The wrist of a robot arm hinges on a 25 mm pin that turns in the forearm and must stand still in the wrist's side plates. These are only 5 mm thick, so each needs a reinforced seat for the pin. One design should serve both sides: 24 a year.

Distances are from the joint's mid-plane, along the pin.

- Side plate: 70 to 75 mm, its end rounded to 34 mm radius about the pin.
- Pin: the underside of its head is at 80 mm. The head is 49 mm across and has holes for two M4 × 16 screws on a 38 mm circle.
- Forearm: the flange of its bronze bush, 43 mm across, ends at 67.5 mm and needs a smooth face to run against, with little play.

Each side carries up to 33 kN across the pin. Both seats must line up exactly.

In the bare 5 mm plate the pin would press with 33 kN / (25 × 5 mm) = 264 MPa. A turned ring 12 mm long, of which the bore's chamfers leave 10.4 mm to bear, brings that down to 127 MPa, which S355 bears for a pin that doesn't turn in it.

The ring has two diameters. A 47 mm spigot passes through the plate, and a 51 mm collar, 5 mm thick, rests on its outer face and sets the depth. S355 welds readily to the side plate. The 25 mm bore is finished after welding, through both sides in line, since welding would pull finished bores out of line.

The inner face ends at 68 mm. It leaves 0.5 mm to the bronze flange and takes the joint's side thrust. The outer face lies at 80 mm, under the pin's head. Two M4 threads on the 38 mm circle go right through and keep the pin from turning. They open in the inner face, within the 43 mm that the bronze flange sweeps, and plain mouths would scrape it with their sharp edges. Each thread therefore has a 90° countersink, 5 mm across, at that face, with no burr left standing.

The model, in build123d:

```python
"""Wrist boss."""

import math
from collections import namedtuple
from build123d import *

Screws = namedtuple("Screws", "kind size length grip seats")  # grip: what lies between head and thread; seats: under the heads, z outward
Ram = namedtuple("Ram", "bore rod stroke closed tube pin width valve ports extension")  # valve: its place from the foot; ports: 1 toward the rod, -1 toward the foot; extension: extra rod outside the barrel
BUTTON = "ISO7380"
PITCH = {3: 0.5, 4: 0.7, 5: 0.8, 6: 1.0, 8: 1.25, 10: 1.5, 12: 1.75, 16: 2.0}
UP = (0, 0, 1)
HERE = Location()


def seats(way, points):
    return tuple(Location(Plane(origin=p, z_dir=way)) for p in points)


def polar(radius, angle, about=(0, 0)):
    return about[0] + radius * math.cos(math.radians(angle)), about[1] + radius * math.sin(math.radians(angle))


def circle_of(count, across, z, start=0, about=(0, 0)):
    return [(*polar(across / 2, start + 360 * k / count, about), z) for k in range(count)]


SHOULDER_PIN = 40
ELBOW_PIN = 30
WRIST_PIN = 25
ROCKER_PIN = 30
PIN_HEAD = 5
BOSS_WALL, SPIGOT_WALL = 13, 11
ELBOW = Ram(50, 30, 240, 463, 60, 25, 30, 95, -1, 6)
BOOM_BOSS = 113
FORE_HALF = 65
WRIST_HALF = 75
WRIST_BOSS = 80
CUT = Mode.SUBTRACT


def face_through(corners):
    """A face from corners, each one point or the three points of an arc."""
    edges = []
    for here, after in zip(corners, corners[1:] + corners[:1]):
        if len(here) == 3:
            edges.append(Edge.make_three_point_arc(*here))
        if (after[0] - here[-1]).length > 1e-6:
            edges.append(Edge.make_line(here[-1], after[0]))
    return Face(Wire(edges))


def outline(*points):
    """A sketch through (x, y) or (x, y, corner radius)."""
    at, corners = [Vector(*p[:2]) for p in points], []
    for k, p in enumerate(points):
        a, b = (at[k - 1] - at[k]).normalized(), (at[(k + 1) % len(at)] - at[k]).normalized()
        half, r = math.acos(max(-1, a.dot(b))) / 2, p[2] if len(p) > 2 else 0
        corners.append([at[k] + a * r / math.tan(half), at[k] + (a + b).normalized() * (r / math.sin(half) - r), at[k] + b * r / math.tan(half)] if r else [at[k]])
    return face_through(corners)


def turned(*points, at=HERE, mode=Mode.ADD):
    """Revolves (diameter, z) or (diameter, z, chamfer) about z."""
    spots, corners = [Vector(p[0] / 2, 0, p[1]) for p in points], []
    for k, p in enumerate(points):
        near = (spots[k - 1], spots[(k + 1) % len(spots)])
        corners += [[spots[k] + (n - spots[k]).normalized() * p[2]] for n in near] if len(p) > 2 else [[spots[k]]]
    revolve(at * face_through(corners), axis=Axis.Z.located(at), mode=mode)


def tap_depth(screws):
    return screws.length + 2 * PITCH[screws.size]


def tapped(screws, *frames):
    """Tapped holes, two pitches past the tips and drilled two more."""
    d, pitch, deep = screws.size, PITCH[screws.size], tap_depth(screws)
    section = outline((0, 1 - screws.grip), (d / 2, 1 - screws.grip), (d / 2, -deep), ((d - pitch) / 2, -deep), ((d - pitch) / 2, -deep - 2 * pitch), (0, -deep - 2 * pitch - 0.3 * (d - pitch)))
    with Locations(*[frame * seat for frame in frames or [HERE] for seat in screws.seats]):
        add(Solid.revolve(Plane.XZ * section, 360, Axis.Z), mode=CUT)


HINGES = {"shoulder": (SHOULDER_PIN, BOOM_BOSS), "elbow": (ELBOW_PIN, BOOM_BOSS), "ram foot": (ELBOW.pin, BOOM_BOSS), "wrist": (WRIST_PIN, WRIST_BOSS), "rocker": (ROCKER_PIN, FORE_HALF)}  # pin, half its grip


def keeper_screws(hinge):
    pin, half = HINGES[hinge]
    return Screws(BUTTON, 4, 12 if hinge == "rocker" else 16, PIN_HEAD, seats(UP, circle_of(2, pin + 13, half + PIN_HEAD)))


sizes = (WRIST_PIN, WRIST_BOSS, WRIST_HALF, FORE_HALF + 3)
inside = WRIST_PIN
screws = keeper_screws("wrist")

pin, start, shoulder, end = sizes
with BuildPart() as part:  # bored in line after welding
    turned((inside, start, 0.8), (pin + 2 * BOSS_WALL, start, 1), (pin + 2 * BOSS_WALL, shoulder), (pin + 2 * SPIGOT_WALL, shoulder), (pin + 2 * SPIGOT_WALL, end, 0.5), (inside, end, 0.8))
    tapped(screws)
    for seat in screws.seats:  # countersunk at 90 degrees, 5 across at the inner face, to spare the bush's flange
        turned((0, end - 1), (7, end - 1), (0, end + 2.5), at=Pos(seat.position.X, seat.position.Y), mode=CUT)

result = part.part
```
